Robot link between two parallel, level axes, 275 apart. Widths are from its mid-plane.

Lower axis: it swings between cheeks 95 apart, whose round ends reach 63 from the axis. On one side it meets a reducer's output, 85 in diameter, at 38, with sixteen M4 screws on a 76 circle, driven from inside the link. On the other it holds the floating outer ring of a 70 x 90 x 10 bearing. A 60 mm square motor (pilot 50, M4 on a 70 circle) sits on this axis, inside.

Upper axis: it straddles a hub 90 wide. A reducer and a stub axle, both with 90 mm flanges and M3 screws on an 82 circle, seat at 54 on either side.

A 3 mm dowel on its screw circle clocks each reducer. On the other side a 3 mm gauge pin, 49.5 from the lower axis and 41 from the upper, sets each joint's zero.

A second motor, on a 62 x 96 plate, sits 141.5 below the upper axis and 36 behind it, and moves 3 to tension a belt. Cables climb inside. Covers close both sides at 62.

Peak torque is 215 N m below and 105 above. 30 a year.

Hub, box and fork in one piece keep both axes parallel by machining alone. It is sand-cast in A356: one core makes the hollow for motors and cables, and 30 a year don't pay for a die.

The hub is 90 wide, 2.5 clear of each cheek. An 8 mm wall inside it has the reducer on one face and the motor on the other. Opposite, an 86 bore lets in the motor and the sixteen screws.

Above the cheeks the link widens to 124, up to the covers. The fork's slot is 95 for the 90 hub, with 6.5 of metal behind each seat. Between the axes the body swings up to 37 back, so that it encloses the second motor. That motor's recess is 65 x 99, which gives the 3 mm of belt travel.

The box walls are about 6, and the sides thicken to 11 under the covers. Near the hub 215 N m makes some 3 MPa, so stiffness and casting govern.

CAD program (FreeCAD, mm):

```python
"""Upper arm."""

import math
import FreeCAD as App
import Part
from FreeCAD import Vector

Y = Vector(0, 1, 0)
ORIGIN = Vector(0, 0, 0)
SIDES = (1, -1)
CLEAR = {4: 4.5}
LEAD = 0.6  # lead-in chamfer of seats and spigots
SLIP = 0.04  # play of pilots, off the shaft
DOWEL = 3
DOWEL_DEEP = 6
UPPER_ARM = 275
LINK_WALL = 5
STOCK = 2  # left on cast faces that are machined
PILOT_DEPTH = 3
# strain wave units by size; the angles of the output's screws and dowel
SIXTEEN = tuple(90 * k + a for k in range(4) for a in (-22.5, -7.5, 7.5, 22.5))
SIZE_25 = dict(ring=85, ring_pcd=76, ring_l=16, flange_pcd=99, screw=4, ring_at=SIXTEEN, dowel_at=34)
SIZE_20 = dict(flange=90, flange_pcd=82, flange_l=14, screw=3, count=12)
# built-in AC servos
W400 = dict(pcd=70, pilot=50)
W200 = dict(side=60)
MOTOR_FLANGE = 5
# half widths of hub, slot, reducer seat and cover seam; the hub's wall; the far bearing
J2_FORK = dict(gear=SIZE_25, hub=45, floor=54, wall=8, bearing=(70, 90, 10), bore=86)
J3_FORK = dict(gear=SIZE_20, gap=47.5, floor=54, seam=62, bearing=(55, 72, 9))
TRUNNION_FLANGE = 6
# HTD 3M side drives: the motor's place from the joint, and its plate
J3_BELT = dict(motor=(-36, -141.5), plate=(62, 96), screws=(16, 40.5))
MOTOR_PLATE = 4
BELT_TAKE_UP = 3
UPPER_SPINE = [(0, 0, 60), (-12, 48, 57), (-30, 100, 54), (-37, 150, 54), (-30, 205, 54), (-14, 246, 54), (0, UPPER_ARM, 54)]
UPPER_CROWN = [(0, 0), (32, 1.3), (J3_FORK["seam"] + STOCK, 3.6)]
UPPER_COVER_SPINE = [(-34, 116, 53), *UPPER_SPINE[3:]]
UPPER_THROAT = [(90, 150), (40, 170), (12, 171), (-22, 202, 8), (-52, 174), (-130, 160)]
UPPER_STEP_WALL = [(0, 60), (60, 60), (60, 101), (16, 101), (0, 84)]  # the core is held back here, behind the step for the shoulder's cheeks
UPPER_COVER_AT = [(-77, 128), (6, 128), (-69, 216), (15, 214)]


def circle_of(pcd, count, start=0, z=0):
    """Places (x, z) on a bolt circle."""
    angles = [math.radians(start + 360 * k / count) for k in range(count)]
    return [(pcd / 2 * math.cos(a), z + pcd / 2 * math.sin(a)) for a in angles]


def span(middle, size):
    return (middle - size / 2, middle + size / 2)


def holes(d, places, y0, y1):
    """A cylinder along y at each place (x, z), between two values of y."""
    low, high = min(y0, y1), max(y0, y1)
    return [Part.makeCylinder(d / 2, high - low, Vector(x, low, z), Y) for x, z in places]


def oblong(x0, x1, z0, z1, r=0):
    return [(x0, z0, r), (x1, z0, r), (x1, z1, r), (x0, z1, r)]


def outline(corners, y):
    """The face at y inside corners (x, z) or (x, z, radius)."""
    points, path = [Vector(c[0], y, c[1]) for c in corners], []
    for k, corner in enumerate(corners):
        p, r = points[k], corner[2] if len(corner) > 2 else 0
        if not r:
            path.append((p,))
            continue
        a = points[k - 1] - p
        b = points[(k + 1) % len(points)] - p
        a.normalize()
        b.normalize()
        half = a.getAngle(b) / 2
        middle = a + b
        middle.normalize()
        path.append((p + a * (r / math.tan(half)), p + middle * (r / math.sin(half) - r), p + b * (r / math.tan(half))))
    edges = []
    for here, following in zip(path, path[1:] + path[:1]):
        if len(here) == 3:
            edges.append(Part.Arc(*here).toShape())
        if (following[0] - here[-1]).Length > 1e-6:
            edges.append(Part.LineSegment(here[-1], following[0]).toShape())
    return Part.Face(Part.Wire(edges))


def slab(corners, y0, y1):
    """An outline seen from the side, extruded from y0 to y1."""
    return outline(corners, y0).extrude(Vector(0, y1 - y0, 0))


def seat(d, floor, side, depth, z=0, above=1):
    """A round seat with a lead-in; floor is the y of its bottom, and it opens toward side."""
    r, way = d / 2, Y * side
    at = lambda height: Vector(0, floor + side * height, z)
    return [
        Part.makeCylinder(r, depth - LEAD, at(0), way),
        Part.makeCone(r, r + LEAD, LEAD, at(depth - LEAD), way),
        Part.makeCylinder(r + LEAD, above, at(depth), way),
    ]


def spline(points, knots, start, end):
    """The cubic spline through points at the given knots, with its end derivatives."""
    last = len(points) - 1
    h = [b - a for a, b in zip(knots, knots[1:])]
    ratios, slopes = [0.0], [start]
    for k in range(1, last):
        pivot = 2 * (h[k - 1] + h[k]) - h[k] * ratios[-1]
        rise = (points[k] - points[k - 1]) * (3 * h[k] / h[k - 1]) + (points[k + 1] - points[k]) * (3 * h[k - 1] / h[k])
        slopes.append((rise - slopes[-1] * h[k]) * (1 / pivot))
        ratios.append(h[k - 1] / pivot)
    slopes.append(end)
    for k in range(last - 1, 0, -1):
        slopes[k] = slopes[k] - slopes[k + 1] * ratios[k]
    after = [points[k] + slopes[k] * (h[k] / 3) for k in range(last)]
    before = [points[k + 1] - slopes[k + 1] * (h[k] / 3) for k in range(last)]
    inner = [after[k] + (after[k] - before[k]) * (h[k - 1] / h[k]) for k in range(1, last)]
    poles = [points[0], after[0], *inner, before[-1], points[-1]]
    curve = Part.BSplineCurve()
    curve.buildFromPolesMultsKnots(poles, [4] + [1] * (last - 1) + [4], knots, False, 3)
    return curve


def contour(spine, inset, y):
    """The smooth outline round a chain of circles (x, z, radius), at y and inset by so much, in two halves."""
    stations = range(len(spine))
    ways = [math.atan2(spine[min(k + 1, stations[-1])][1] - spine[max(k - 1, 0)][1], spine[min(k + 1, stations[-1])][0] - spine[max(k - 1, 0)][0]) for k in stations]
    turns = [(0, t) for t in (180, 210, 240)] + [(k, -90) for k in stations] + [(-1, t) for t in range(-60, 90, 30)] + [(k, 90) for k in reversed(stations)] + [(0, t) for t in (120, 150, 180)]

    def point(k, turn, less):
        x, z, r = spine[k]
        angle = ways[k] + math.radians(turn)
        return Vector(x + (r - less) * math.cos(angle), y, z + (r - less) * math.sin(angle))

    rim = [point(k, turn, 0) for k, turn in turns]
    run = [0.0]
    for a, b in zip(rim, rim[1:]):
        run.append(run[-1] + (b - a).Length)
    way = Vector(math.sin(ways[0]), 0, -math.cos(ways[0])) * (1 - inset / spine[0][2])
    curve = spline([point(k, turn, inset) for k, turn in turns], run, way, way)
    half = curve.parameterAtDistance(curve.length() / 2, run[0])
    return Part.Wire([curve.toShape(run[0], half), curve.toShape(half, run[-1])])


def stack(spine, levels, wall=0):
    """A solid through that outline at each level (y, inset)."""
    return Part.makeLoft([contour(spine, inset + wall, y) for y, inset in levels], True, False, False, 8)


def hub_floor(fork):
    """The inner face of the hub's wall."""
    return fork["floor"] - fork["gear"]["ring_l"] - fork["wall"]


def machine_cheeks(part, fork, z):
    """Seats for the reducer in the near cheek and for the trunnion in the far one."""
    g, floor, seam = fork["gear"], fork["floor"], fork["seam"]
    inside = fork["gap"] - 0.5
    tools = []
    for side in SIDES:
        tools += seat(g["flange"], side * floor, side, PILOT_DEPTH, z)
        tools += holes(g["flange"] + 2, [(0, z)], side * (floor + PILOT_DEPTH), side * (seam + PILOT_DEPTH))
    part = part.cut(tools)
    part = part.cut(holes(fork["bearing"][1] + 1, [(0, z)], -seam, seam))
    tools = holes(g["screw"], circle_of(g["flange_pcd"], g["count"], 180 / g["count"], z), floor + g["flange_l"], inside)
    tools += holes(g["screw"], circle_of(g["flange_pcd"], 4, 45, z), -floor - TRUNNION_FLANGE, -inside)
    # A gauge pin through the far cheek into the hub sets the joint's zero
    for side in SIDES:
        tools += holes(DOWEL, [(g["flange_pcd"] / 2, z)], side * floor, side * inside)
    return part.cut(tools)


def machine_hub(part, fork, centre):
    """The recess for the reducer's output, and opposite it the bearing's seat and the bore that the screws go in by."""
    g, (_, outside, width) = fork["gear"], fork["bearing"]
    hub, inner, outer = fork["hub"], hub_floor(fork), fork["floor"] - g["ring_l"]
    part = part.cut(seat(g["ring"], outer, 1, hub - outer))
    part = part.cut(seat(outside + SLIP, width - hub, -1, width))
    part = part.cut(holes(fork["bore"], [(0, 0)], inner, inner - 2 * hub))
    part = part.cut(holes(centre, [(0, 0)], 0, hub))
    screws = [circle_of(g["ring_pcd"], 1, angle)[0] for angle in g["ring_at"]]
    tools = holes(CLEAR[g["screw"]], screws, inner, outer)
    tools += holes(DOWEL, circle_of(g["ring_pcd"], 1, g["dowel_at"]), inner, outer)
    tools += holes(DOWEL, [(g["flange_pcd"] / 2, 0)], -hub, DOWEL_DEEP - hub)
    return part.cut(tools)


def hub_core(fork, centre):
    top = hub_floor(fork) - STOCK
    return holes(fork["bore"] - 2 * STOCK, [(0, 0)], top, top - 2 * fork["hub"]) + holes(centre - 2 * STOCK, [(0, 0)], 0, fork["hub"] + 10)


def face_seams(part, fork, spots):
    """Faces both cheeks for their covers, and taps the covers' holes."""
    seam = fork["seam"]
    part = part.common(Part.makeBox(900, 2 * seam, 900, Vector(-450, -seam, -450)))
    tools = []
    for side in SIDES:
        tools += holes(3, spots, side * (seam + 4), side * (seam + 4 - 15))
    return part.cut(tools)


def machine_motor_seat(part, fork, belt, m, joint):
    x, z, floor = belt["motor"][0], joint + belt["motor"][1], fork["floor"]
    plate = oblong(*span(x, belt["plate"][0] + BELT_TAKE_UP), *span(z, belt["plate"][1] + BELT_TAKE_UP), 7)
    body = oblong(*span(x, m["side"] + BELT_TAKE_UP), *span(z, m["side"] + BELT_TAKE_UP), 7)
    part = part.cut(slab(plate, floor, floor + fork["seam"]))
    part = part.cut(slab(body, floor - 12, floor + 1))
    screws = [(x + a * belt["screws"][0], z + b * belt["screws"][1]) for a in SIDES for b in SIDES]
    return part.cut(holes(3, screws, floor + MOTOR_PLATE, floor - 11))


def upper_arm_skin(wall=0):
    half = stack(UPPER_SPINE, UPPER_CROWN, wall)
    return half.fuse(half.mirror(ORIGIN, Y))


def upper_arm_form():
    """Narrow between the shoulder's cheeks, and wide under its own covers."""
    (x, z, r), outer, hub = UPPER_COVER_SPINE[0], J3_FORK["seam"] + STOCK, J2_FORK["hub"]
    step = slab([(-150, -100), (150, -100), (150, z - 30), (-150, z - 10)], outer + 1, hub)
    step = step.cut(Part.makeCone(r + 3, r - 1, outer + 2 - hub, Vector(x, hub, z), Y))
    return upper_arm_skin().cut(step).cut(step.mirror(ORIGIN, Y))


def upper_arm_core():
    f, outer = J3_FORK, J3_FORK["seam"] + STOCK
    pocket = stack(UPPER_COVER_SPINE, [(f["floor"] + PILOT_DEPTH, 11), (outer, 10.5)])
    pocket = pocket.cut(holes(11, UPPER_COVER_AT, 0, 100))
    mx, mz = J3_BELT["motor"][0], UPPER_ARM + J3_BELT["motor"][1]

    core = upper_arm_skin(LINK_WALL + 1)
    section = [(-31, -70), (28, -70), (28, 46), (39, 54), (39, 78), (46, 92), (46, 240), (-46, 240), (-46, 92), (-39, 78), (-39, 56), (-31, 50)]
    section = Part.makePolygon([Vector(-150, y, z) for y, z in section + section[:1]])
    core = core.common(Part.Face(section).extrude(Vector(300, 0, 0)))
    core = core.common(slab([(90, -70), *[(c[0], c[1] - 6) for c in UPPER_THROAT], (-130, -70)], 70, -70))
    for y in (50, -40):
        core = core.cut(slab(UPPER_STEP_WALL, y, y - 10))

    side = W200["side"] - 2
    for shape in [
        *hub_core(J2_FORK, W400["pilot"]),
        slab([*UPPER_THROAT, (-130, 350), (90, 350)], f["gap"], -f["gap"]),
        *holes(f["bearing"][1] - 3, [(0, UPPER_ARM)], -outer, outer),
        slab(oblong(*span(mx, side), *span(mz, side), 8), outer, -outer),
        pocket,
        pocket.mirror(ORIGIN, Y),
    ]:
        core = core.fuse(shape)
    return core


arm = upper_arm_form().cut(upper_arm_core())
arm = face_seams(arm, J3_FORK, UPPER_COVER_AT)
arm = machine_cheeks(arm, J3_FORK, UPPER_ARM)
arm = machine_motor_seat(arm, J3_FORK, J3_BELT, W200, UPPER_ARM)
arm = machine_hub(arm, J2_FORK, W400["pilot"])
motor_at = hub_floor(J2_FORK)
arm = arm.cut(holes(4, circle_of(W400["pcd"], 4, 45), motor_at - MOTOR_FLANGE, motor_at + J2_FORK["wall"] + 0.5))

result = arm.removeSplitter()
Part.show(result)
```
